- Carries a motor's torque from an offset pinion to the hollow input of a robot's base reducer.
- Heights count from the end face of the reducer's input hub, upward.
- Hub: 88 mm diameter, six M5 threads on a 76 mm circle.
- Pinion: module 2, 22 teeth, on a centre 108 mm away, from −3 to +11 mm.
- The joint needs about 3.9:1 here, and little backlash.
- Support: a ball bearing 60 × 78 × 10, whose lower face lies at 16 mm. The housing's ceiling is at the same height.
- A fixed tube of 45 mm passes through the middle.
- The gear room is 185 mm across.
- Peak torque 37 N·m, up to 1,040 rpm, in grease.
- Yearly need: 400.

A 108 mm centre distance at module 2 makes 108 teeth in all, so this gear has 86 and a ratio of 3.91. Its tips reach 176 mm, 4.5 mm clear of the room's wall.

At peak the teeth carry 37/0.086 = 430 N. On 13 mm of width the nominal flank pressure is 190 × 2.5 × √(430/(13 × 44) × 108/86) = 460 MPa. With load factors I expect about 640 MPa, which quenched and tempered 42CrMo4 should bear. Hobbing comes last, on the ground seats, so no quench distorts the teeth. They are cut 0.04 mm thin for backlash.

A recess 3 mm deep centres the gear on the hub, and six screws clamp it. Their 5 mm heads pass 1 mm below the ceiling. The 60 mm journal is ground for a press fit, and the 48 mm bore clears the tube by 1.5 mm all round.

The part in CadQuery (millimetres):

```python
"""Centre gear. z = 0 is its lower face, 3 mm below the end face of the reducer's hub; GEAR_1_Z and GEAR_CEILING count from the robot's floor."""

import math
import cadquery as cq

LEAD = 0.8  # lead-in chamfer of seats and spigots
PLAY = 0.04  # a spigot is this much under its bore
GRIP = 0.008  # interference of a bearing's ring
CLEAR = {3: 3.4, 4: 4.5, 5: 5.5, 6: 6.6, 8: 9, 10: 11}


def polar(r, angle, x=0, y=0):
    return x + r * math.cos(math.radians(angle)), y + r * math.sin(math.radians(angle))


MODULE_1 = 2
GEAR_1_TEETH = 86
GEAR_1_Z, GEAR_1_W, GEAR_CEILING, GEAR_1_BEARING = 284, 13, 303, (60, 78, 10)
BACKLASH = {MODULE_1: 0.02}  # of each gear, times the module: on axis 1 the pair's play is 0.04 mm at full reach


def spur_outline(module, teeth):
    """Involute teeth of 20 degrees, the first one on +x."""
    pitch = module * teeth / 2
    base, root, tip = pitch * math.cos(math.radians(20)), pitch - 1.25 * module, pitch + module
    involute = lambda r: math.tan(math.acos(base / r)) - math.acos(base / r)
    half = lambda r: math.degrees((math.pi / 2 - BACKLASH[module]) / teeth + involute(pitch) - involute(max(r, base)))
    flank = [root, (root + tip) / 2, tip]
    outline = cq.Workplane("XY").moveTo(*polar(root, -half(root)))
    for k in range(teeth):
        a = 360 * k / teeth
        up, down = [polar(r, a - half(r)) for r in flank], [polar(r, a + half(r)) for r in flank[::-1]]
        if k > 0:
            outline = outline.lineTo(*up[0])
        outline = outline.threePointArc(up[1], up[2]).lineTo(*down[0]).threePointArc(down[1], down[2])
    return outline.close()


GEAR_1_JOURNAL, GEAR_1_HUB, GEAR_1_BORE = GEAR_1_BEARING[0] + GRIP, (88, 3), 48
GEAR_1_SHOULDER = GEAR_CEILING - GEAR_1_Z

# toothed disc with the shoulder and the bearing's journal
gear = (
    spur_outline(MODULE_1, GEAR_1_TEETH)
    .extrude(GEAR_1_W)
    .faces(">Z").workplane()
    .circle(64 / 2).extrude(GEAR_1_SHOULDER - GEAR_1_W)
    .edges(cq.selectors.NearestToPointSelector((0, 0, GEAR_1_W))).fillet(0.8)
    .faces(">Z").workplane()
    .circle(GEAR_1_JOURNAL / 2).extrude(9.5)
    .faces(">Z").edges().chamfer(LEAD)
)

# bore and bolt holes
gear = (
    gear
    .faces(">Z").workplane().hole(GEAR_1_BORE)
    .faces(">Z").workplane().polarArray(76 / 2, 0, 360, 6).hole(CLEAR[5])
)

# seat of the reducer's hub
gear = (
    gear
    .faces("<Z").workplane()
    .circle((GEAR_1_HUB[0] + PLAY) / 2).cutBlind(-GEAR_1_HUB[1])
    .edges(cq.selectors.NearestToPointSelector((0, 0, 0))).chamfer(0.5)
)

result = gear
```
